Outside each track of a pool robot, this part supports the outer end of the track's top pulley and keeps two guide wheels on their studs. From the pulley's axis and the chassis wall, the studs stand at y ±42, z -11, with tips 11.4 across at 32 out, cored for 4.2 mm thread-forming screws, and wheel hubs ending at 29.6; the pulley's journal needs a bush, 20 x 7 with a rim, whose seat starts at 48.2, and the side plate is screwed on with 2.9 mm thread-forming screws at y ±27, z -1, against a face at 47. On one side only, a brush pinion with a bore of 8.3 turns at z -36, between 30.8 and 42.4 out; its 26 mm eccentric, 7 off centre, drives a loose fork whose outer face is at 42 and which must not slip off. A gear on the pulley turns the pinion, 26 teeth to 10 of module 2, and the pulley's flange keeps the pinion from sliding inward. If a pebble blocks the fork, that gear brings the drive's whole 6 N m. The track pushes a stud's tip up and outward with 200 N and pulls the bush down with 160 N, in gritty water; 20,000 a year.

The studs are pushed up while the pulley is pulled down, so one plate that joins all three lets much of the load cancel inside it. It is an arched strip of polyarylamide with 50% glass, 24 wide and 4 thick.

Sockets fit over the studs' tips, with 2.5 mm under each screw head. Their bosses end at 30 out, 0.4 clear of the wheels' hubs. The bush has a 20 mm seat in a collar of 25. Two 2.5 pilots take the side plate's screws; 2.3 would do in ASA, but this plastic yields less to a thread.

An arm reaches down to the pinion and carries its stud, 8 across and cored to 4 so that it doesn't sink. A crossbar of 40 x 14 spans the eccentric's whole sweep, 1 mm outside the fork, and so keeps the fork on.

The part is symmetrical, so one mould serves both sides. On the side without a pinion the stud stays empty.

In ASA the arm and the pinion's stud would be too weak for a blocked fork: 6 N m puts 231 N on the pinion's teeth, and with the eccentric at the bottom the fork adds 330 N the same way, which bends the 18 x 4 arm to 52 MPa, twists it to 49 MPa of shear and loads the stud's root to 59 MPa, while ASA yields at about 50 MPa in tension and 29 in shear. Away from the bottom it gets worse: the fork swings about an axis 30 below the pinion, so with the eccentric 45° further on the 2.31 N m at the pinion has an arm of only 3.9 mm, the fork pushes with 590 N, and the three stresses are about 75, 62 and 72 MPa. Hence the polyarylamide, which breaks at about 280 MPa in tension and some 100 in shear when dry. Soaked it may lose a quarter, which leaves 210 and 75 MPa. That is ample in bending but not in the arm's shear: with the eccentric 45° on, the 810 N across the arm add 17 MPa to the twist's 62, which makes 79. Before the mould is cut, the arm must therefore grow from 4 to 5 thick, outward, where it still ends short of the bush's collar; that brings its shear down to 58 MPa. The model below still has the arm of 4. Toward the end of the fork's stroke only the give of the parts limits the force, so the first mouldings must be tried, soaked, at 6 N m with the fork blocked there.

The part in FreeCAD (millimetres):

```python
"""Carrier. It bridges the guide wheels' studs and keeps those wheels on. It carries the top pulley's bush, the side plate's screws
and, on one side, the brush pinion. x runs outward, with the chassis wall at x 162; z is up, with the pulley's axis at y 0, z 99."""

import math
import FreeCAD as App
import Part
from FreeCAD import Vector

X = Vector(1, 0, 0)
BOTH = (-1, 1)
WALL = 3
SKIN = 2.5  # under the heads of the studs' screws
DRAFT = 0.7
FINE_DRAFT = 0.55
SEAT_R = 0.5
CLEAR_D = 4.6
SMALL_BOSS_D = 6.2
SMALL_PILOT_D = 2.5  # for screws of 2.9 in polyarylamide with 50% glass
TOP_Z = 99
GUIDE_Y = 42
GUIDE_Z = 88
STUD_D = 12
STUD_END = 194
WHEEL_END = 192
CARRIER_X, CARRIER_T, CARRIER_W = 205, 4, 24
SEAT_D = 20
BUSH_L = 7
TOP_SEAT_X = 210.2
PLATE_HOLE_Y = 27
PLATE_HOLE_Z = 98
TUB_X = 162
MODULE = 2
WHEEL_TEETH = 26
PINION_TEETH = 10
TEETH_X = 192.5
PINION_Z, PINION_STUD_D = TOP_Z - MODULE * (WHEEL_TEETH + PINION_TEETH) / 2, 8
THROW = 7
ECCENTRIC_D = 26
ECCENTRIC_X = 204.4


def lean(height, angle=DRAFT):
    """How far a drafted wall leans over that height."""
    return height * math.tan(math.radians(angle))


def cone(at, way, length, d, taper=DRAFT):
    """A boss or core pin that is d across at its start and narrows by its draft."""
    return Part.makeCone(d / 2, d / 2 - lean(length, taper), length, Vector(*at), way)


def pilot(at, way, depth, d):
    """The cored hole for a thread-forming screw, d across half way down."""
    return cone(at, way, depth, d + lean(depth, FINE_DRAFT), FINE_DRAFT)


def plate(curves):
    """The carrier's thickness of a closed outline."""
    return Part.Face(Part.Wire([c.toShape() for c in curves])).extrude(X * CARRIER_T)


def slot(a, b, width):
    """A straight bar with round ends about a and b."""
    along = (b - a).normalize() * (width / 2)
    side = X.cross(along)
    return plate([
        Part.LineSegment(a + side, b + side),
        Part.Arc(b + side, b + along, b - side),
        Part.LineSegment(b - side, a - side),
        Part.Arc(a - side, a - along, a + side),
    ])


def arc_slot(a, m, b, width):
    """A curved bar along the arc from a over m to b, with round ends."""
    centre = Part.Arc(a, m, b).toShape().Curve.Center
    u, v, w = [(q - centre).normalize() * (width / 2) for q in (a, m, b)]
    return plate([
        Part.Arc(a + u, m + v, b + w),
        Part.Arc(b + w, b + w.cross(X), b - w),
        Part.Arc(b - w, m - v, a - u),
        Part.Arc(a - u, a + X.cross(u), a + u),
    ])


def guide_studs():
    return [(s * GUIDE_Y, GUIDE_Z) for s in BOTH]


def plate_holes():
    return [(s * PLATE_HOLE_Y, PLATE_HOLE_Z) for s in BOTH]


face = CARRIER_X + CARRIER_T
top = Vector(CARRIER_X, 0, TOP_Z)
pinion = Vector(CARRIER_X, 0, PINION_Z)
fork = Vector(0, (ECCENTRIC_D + 2 * THROW - (CARRIER_W - 10)) / 2, 0)

p = arc_slot(Vector(CARRIER_X, -GUIDE_Y, GUIDE_Z), top, Vector(CARRIER_X, GUIDE_Y, GUIDE_Z), CARRIER_W)
p = p.multiFuse([
    Part.makeCylinder(SEAT_D / 2 + 6, CARRIER_T, top, X),
    slot(top, pinion, CARRIER_W - 6),
    slot(pinion - fork, pinion + fork, CARRIER_W - 10),  # keeps the fork on its eccentric
]).removeSplitter()

thrust = ECCENTRIC_X + 0.3
p = p.multiFuse([
    cone((CARRIER_X, 0, PINION_Z), -X, CARRIER_X - thrust, PINION_STUD_D + 4),
    cone((thrust, 0, PINION_Z), -X, thrust - TEETH_X - 0.8, PINION_STUD_D, FINE_DRAFT),
]).removeSplitter()
seat = [e for e in p.Edges
        if isinstance(e.Curve, Part.Circle)
        and abs(e.Curve.Radius - PINION_STUD_D / 2) < 0.01
        and abs(e.CenterOfMass.x - thrust) < 0.01]
p = p.makeFillet(SEAT_R, seat)

bosses = [cone((CARRIER_X, 0, TOP_Z), -X, CARRIER_X + BUSH_L - TOP_SEAT_X, SEAT_D + 5),
          cone((face, 0, TOP_Z), X, TOP_SEAT_X - face, SEAT_D + 5)]
bosses += [cone((WHEEL_END, y, z), X, CARRIER_X - WHEEL_END, STUD_D + 4, -DRAFT) for y, z in guide_studs()]
bosses += [cone((CARRIER_X, y, z), -X, 3.5, SMALL_BOSS_D) for y, z in plate_holes()]
p = p.multiFuse(bosses).removeSplitter()

holes = [cone((TOP_SEAT_X, 0, TOP_Z), -X, 9, SEAT_D, FINE_DRAFT)]
holes += [pilot((face, y, z), -X, 9, SMALL_PILOT_D) for y, z in plate_holes()]
holes += [cone((face, 0, PINION_Z), -X, face - TEETH_X - WALL, PINION_STUD_D / 2, 1)]
for y, z in guide_studs():
    holes += [cone((STUD_END, y, z), -X, 3, STUD_D + 0.3 - 2 * lean(STUD_END - TUB_X, FINE_DRAFT), -3),
              Part.makeCylinder(CLEAR_D / 2, 3, Vector(STUD_END, y, z), X)]
    holes += [cone((STUD_END + SKIN, y, z), X, 15, STUD_D - 1, -DRAFT)]
for hole in holes:
    p = p.cut(hole)

result = p.removeSplitter()
Part.show(result)
```
